- Task: hold the preload on the bearings of a small lead screw, and stay put.
- Screw end: M6 x 0.75 thread.
- It presses on the outer edge of a disc spring, 12.5 mm across, which has to be squeezed by 0.3 mm and then gives about 145 N.
- Peak thrust on the screw: 200 N, which this part may have to take.
- A bearing's flange, 17 mm across, stands still 0.8 mm behind the spring's outer edge. Nothing that turns may rub on it.
- Along the screw there are 6 mm between the spring and a belt pulley.
- It is set by hand at a bench, from the side, since the pulley covers its end later.
- 300 a year.

Setting it from the side rules out a plain nut with flats for a spanner, which would need more length than 6 mm allows together with a lock nut. I use one round collar, 18 mm across and 5.5 mm long, turned from 303 stainless bar.

Two blind 2 mm holes in its rim take a hook spanner. From first touch, 0.3 mm of squeeze is 0.4 of a turn on the 0.75 mm pitch, which is easy to judge by eye. A radial M3 screw with a brass tip then locks the collar without hurting the thread.

A nose 13 mm across and 0.6 mm high catches the spring's 12.5 mm edge. It also keeps the wide body 1.4 mm away from the bearing's still flange. At the other end 0.5 mm remains before the pulley.

The model, in build123d:

```python
"""Lock collar."""

from typing import NamedTuple
from build123d import *

LEFT = (-1, 0, 0)
SIDES = (-1, 1)
STANDING = (Align.CENTER, Align.CENTER, Align.MIN)
PITCH = {3: 0.5, 4: 0.7, 5: 0.8, 6: 1.0, 8: 1.25}


class Holes(NamedTuple):
    """Like holes: their mouths, the way into the metal, and how they are finished."""

    at: list
    way: tuple
    d: float
    depth: float
    kind: str = "drilled"
    through: bool = True
    sink: tuple = (0, 0)
    lead_in: float = 0


def tapped(at, way, size, depth, through=False):
    return Holes(at, way, size, depth, "tapped", through)


SMALL_COLLAR = (6, 18, 5.5, 13, 3)
COLLAR_NOSE, COLLAR_CHAMFER = 0.6, 0.3


def barrel(d, z0, z1, mode=Mode.ADD):
    with Locations((0, 0, min(z0, z1))):
        Cylinder(d / 2, abs(z1 - z0), align=STANDING, mode=mode)


def drill(*patterns):
    for holes in patterns:
        with Locations(*[Plane(p, z_dir=holes.way) for p in holes.at]):
            barrel(holes.d, 0, holes.depth, Mode.SUBTRACT)
            if holes.kind == "tapped" and not holes.through:
                barrel(holes.d - PITCH[holes.d], 0, holes.depth + 2 * PITCH[holes.d], Mode.SUBTRACT)
            if holes.kind == "reamed" and not holes.through:
                barrel(holes.d - 0.2, 0, holes.depth + 0.5, Mode.SUBTRACT)
            if holes.sink[1]:
                barrel(holes.sink[0], 0, holes.sink[1], Mode.SUBTRACT)
            if holes.lead_in:
                Cone(holes.d / 2 + holes.lead_in, holes.d / 2, holes.lead_in, align=STANDING, mode=Mode.SUBTRACT)
            if holes.lead_in and holes.through:
                with Locations((0, 0, holes.depth - holes.lead_in)):
                    Cone(holes.d / 2, holes.d / 2 + holes.lead_in, holes.lead_in, align=STANDING, mode=Mode.SUBTRACT)


def turned(outline):
    with BuildSketch(Plane.XZ) as section:
        Polygon(*outline, align=None)
    revolve(section.sketch, Axis.Z)


def collar_tap(size):
    """The set screw's hole; the collar's nose bears at z = 0 and its body lies below."""
    thread, across, length, _, screw = size
    return tapped([(across / 2, 0, -(length + COLLAR_NOSE) / 2)], LEFT, screw, (across - thread) / 2 + 1, True)


def collar_spanner_holes(size):
    """Two blind holes for a hook spanner."""
    _, across, length, _, screw = size
    return [Holes([(0, s * across / 2, -(length + COLLAR_NOSE) / 2)], (0, -s, 0), screw - 1, screw - 1) for s in SIDES]


size = SMALL_COLLAR

thread, across, length, nose, _ = size
r, c = across / 2, COLLAR_CHAMFER
with BuildPart() as collar:
    turned([(thread / 2, 0), (nose / 2, 0), (nose / 2, -COLLAR_NOSE), (r - c, -COLLAR_NOSE), (r, -COLLAR_NOSE - c), (r, c - length), (r - c, -length), (thread / 2, -length)])
    drill(collar_tap(size), *collar_spanner_holes(size))

result = collar.part
```
